This gear takes the drive from a micro motor's pinion in the rear bay and hands it to a wheel in the front bay. Stations run from the gearbox's mounting face toward the motor.
- It turns on a fixed 0.6 mm pin, which enters from the rear, 3.606 mm from the central axis.
- Motor pinion on the central axis: 12 teeth, shift +0.45, from 6.6 to 8.0. Reduction 3:1.
- Driven wheel on the same axis: 37 teeth, shift +0.22, from 4.2 to 5.0. Reduction 3.7:1.
- Teeth are module 0.15, 20 degrees. The maker cannot hob below 0.3.
- A plate from 5.2 to 6.0 has a 2.4 mm window round the pin.
- End stops: a collar at 3.3, a plate at 8.2.
- The gearbox is open at the sides; its outline passes 3 mm from the pin, and nothing may stand out beyond it.
- 10,640 rpm; 2.9 mN m from the motor at stall.
- Quantity: 500,000 a year.

The drive has to cross a plate through a 2.4 mm window, so a large wheel stays behind it and a long, slim pinion reaches through.

The ratios give 36 and 10 teeth. I mould both as one piece in 16MnCr5 by metal injection, because module 0.15 is below the hobs' limit, and case-harden it for wear.

The pinion runs from 3.55 to 7.2 mm. At 1.88 mm over its tips it clears the window by 0.26. A shift of +0.35 leaves 0.3 mm of wall over the bore. The wheel is 0.8 mm wide and 5.6 across, which stays inside the gearbox's outline.

The bore is 0.62 mm and 4.6 long, which keeps the gear upright on its thin pin. A 2.6 mm hub, 0.15 high, takes the thrust at the rear, so the teeth do not rub on the plate. The bore's chamfer is there too, where the pin enters.

The part in build123d (millimetres):

```python
"""First cluster, built about its own axis: z = 0 is the pinion's front face, at station 3.55, and Z points toward the motor."""

from math import acos, asin, cos, degrees, hypot, pi, radians, sin, sqrt, tan
from build123d import *

PLATE_T = 0.8
BUSH_HEAD_T = 0.15
LEAD_IN = 0.1
END_PLAY = 0.05  # each way, of the output shaft and the two slow clusters
GEAR_SEAT_BORE = 2.5
JOURNAL_BORE = 1.3
MODULE, PRESSURE_ANGLE, BACKLASH = 0.15, 20, 0.01
ROOT_FILLET = MODULE / 3
ROTOR_BORE = 0.98
PIN_BORE = 0.62
THRUST_HUB_D = 2.6
GEARS = {
    "Motor pinion": dict(rings=[(12, 0.45, 2.21, 1.55, 1.4)], bore=ROTOR_BORE, hub=0, z=6.6),
    "First cluster": dict(rings=[(10, 0.35, 1.88, 1.22, 3.65), (36, -0.43, 5.6, 4.94, 0.8)], bore=PIN_BORE, hub=0.15, z=3.55),
    "Second cluster": dict(rings=[(14, 0.5, 2.53, 1.9, 1.3), (37, 0.22, 5.93, 5.27, 0.8)], bore=JOURNAL_BORE, hub=0, z=2.9),
    "Third cluster": dict(rings=[(10, 0.35, 1.88, 1.22, 2.1), (34, -0.48, 5.25, 4.62, 0.95)], bore=PIN_BORE, hub=0, z=PLATE_T + END_PLAY),
    "Output gear": dict(rings=[(37, 0.22, 5.93, 5.27, 1.8)], bore=GEAR_SEAT_BORE, hub=0, z=PLATE_T + BUSH_HEAD_T + END_PLAY),
}
UP = (Align.CENTER, Align.CENTER, Align.MIN)


def polar(r, angle):
    return r * cos(radians(angle)), r * sin(radians(angle))


def tooth_outline(teeth, shift, tip_d, root_d):
    """Involute teeth with rounded roots, the first on +X."""
    alpha, pitch_r, tip_r = radians(PRESSURE_ANGLE), MODULE * teeth / 2, tip_d / 2
    base_r, root_r = pitch_r * cos(alpha), root_d / 2
    thickness = MODULE * (pi / 2 + 2 * shift * tan(alpha)) - BACKLASH

    def half_angle(r):
        roll = acos(min(base_r / r, 1))
        return degrees(thickness / 2 / pitch_r + tan(alpha) - alpha - tan(roll) + roll)

    # the fillet meets the involute, or the radial flank under the base circle
    centre_r = root_r + ROOT_FILLET
    if centre_r > hypot(base_r, ROOT_FILLET):
        blend_r = hypot(base_r, sqrt(centre_r ** 2 - base_r ** 2) - ROOT_FILLET)
        root = half_angle(centre_r) + degrees(ROOT_FILLET / base_r)
    else:
        blend_r = sqrt(centre_r ** 2 - ROOT_FILLET ** 2)
        root = half_angle(base_r) + degrees(asin(ROOT_FILLET / centre_r))
    foot_r = max(base_r, blend_r)
    radii = [foot_r + (tip_r - foot_r) * (k / 4) ** 1.5 for k in range(5)]
    with BuildSketch() as outline:
        with BuildLine():
            for k in range(teeth):
                middle = 360 / teeth * k
                for side in (-1, 1):
                    flank = middle + side * half_angle(foot_r)
                    Spline(*[polar(r, middle + side * half_angle(r)) for r in radii])
                    if blend_r < foot_r:
                        Line(polar(blend_r, flank), polar(foot_r, flank))
                    RadiusArc(polar(blend_r, flank), polar(root_r, middle + side * root), side * ROOT_FILLET)
                CenterArc((0, 0), tip_r, middle - half_angle(tip_r), 2 * half_angle(tip_r))
                CenterArc((0, 0), root_r, middle + root, 360 / teeth - 2 * root)
        make_face()
    return outline.sketch


stock = 0
name = "First cluster"
stock = stock
lead_in = LEAD_IN
mouth = -1

gear, z = GEARS[name], 0
with BuildPart() as part:
    for *teeth, width in gear["rings"]:
        extrude(Pos(0, 0, z) * tooth_outline(*teeth), amount=width, dir=(0, 0, 1))
        z += width
    if gear["hub"]:
        with Locations((0, 0, z)):
            Cylinder(THRUST_HUB_D / 2, gear["hub"], align=UP)
    Hole((gear["bore"] - stock) / 2)
    chamfer(part.faces().sort_by(Axis.Z)[mouth].inner_wires()[0].edges(), lead_in + stock / 2)

result = part.part
```
